Behind the heated plate of a small bath's lid, this part keeps heat out of the roof and stops air passing round the plate's edge. The plate is 78.5 x 55.5 mm and reaches 105 °C; it lies 6 mm below the roof, in a lid whose inside narrows there from about 80.2 x 57.2 to 80.0 x 57.0 mm. From the plate's centre (y to the rear), 7 mm bosses stand at (±34, ±17.5), heater terminals 10 mm wide and 2.9 mm high lie at y 12 to 17, and their wires run through a 7 mm wide clamp at y 22.5 and out by a 3.5 mm hole in the rear wall; 3,000 lids are made a year.

The space is flat and even, so a piece cut from sheet fills it. Closed-cell silicone foam takes the plate's heat, and an adhesive face holds it on. At 6 mm it fills the gap to the roof.

It is cut to 81 x 58 mm, about 0.4 mm a side larger than the lid's inside, so its edge presses on the walls and closes the slot round the plate, except where the foam is cut away.

Round holes for the bosses would leave strips only 3 mm wide at the ends, half the sheet's thickness, which a steel-rule die cuts badly. The clearances are therefore 7 mm slots that run out through the edge. An 11 mm wide notch from the rear edge to y 11.25 clears the terminals, the clamp and the wires.

These cuts leave the slot round the plate open for 7 mm at each boss and 11 mm at the rear. At the bosses the air meets only a blind pocket, but the notch leads to the wires' hole in the rear wall. A dab of silicone round the wires must close that hole.

The model, in CadQuery:

```python
"""Lid foam. It lags the plate, and presses on the lid's walls, which closes the slot round the plate except at the cut-outs."""

import math
import cadquery as cq

STEP_W = 85
STEP_D = 62
INSERT_BOSS_D = 7
LID_WALL = 2
PLATE_D = 55.5
PLATE_SCREWS = (68, 35)
LID_FOAM_T = 6
LID_SCREWS = [(x * PLATE_SCREWS[0] / 2, y * PLATE_SCREWS[1] / 2) for x in (-1, 1) for y in (-1, 1)]

foam = (
    cq.Workplane("XY")
    .box(STEP_W - 2 * LID_WALL, STEP_D - 2 * LID_WALL, LID_FOAM_T, centered=(True, True, False))
    .edges("|Z")
    .fillet(1.2)
)
boss_slots = (
    cq.Workplane("XY")
    .pushPoints([(x + math.copysign(5, x), y) for x, y in LID_SCREWS])
    .slot2D(10 + INSERT_BOSS_D, INSERT_BOSS_D)
    .extrude(LID_FOAM_T)
)
# room for the heater's terminals
terminals = (
    cq.Workplane("XY", origin=(0, PLATE_D / 2, 0))
    .rect(11, 33)
    .extrude(LID_FOAM_T)
    .edges("|Z")
    .fillet(1)
)

result = foam.cut(boss_slots).cut(terminals)
```
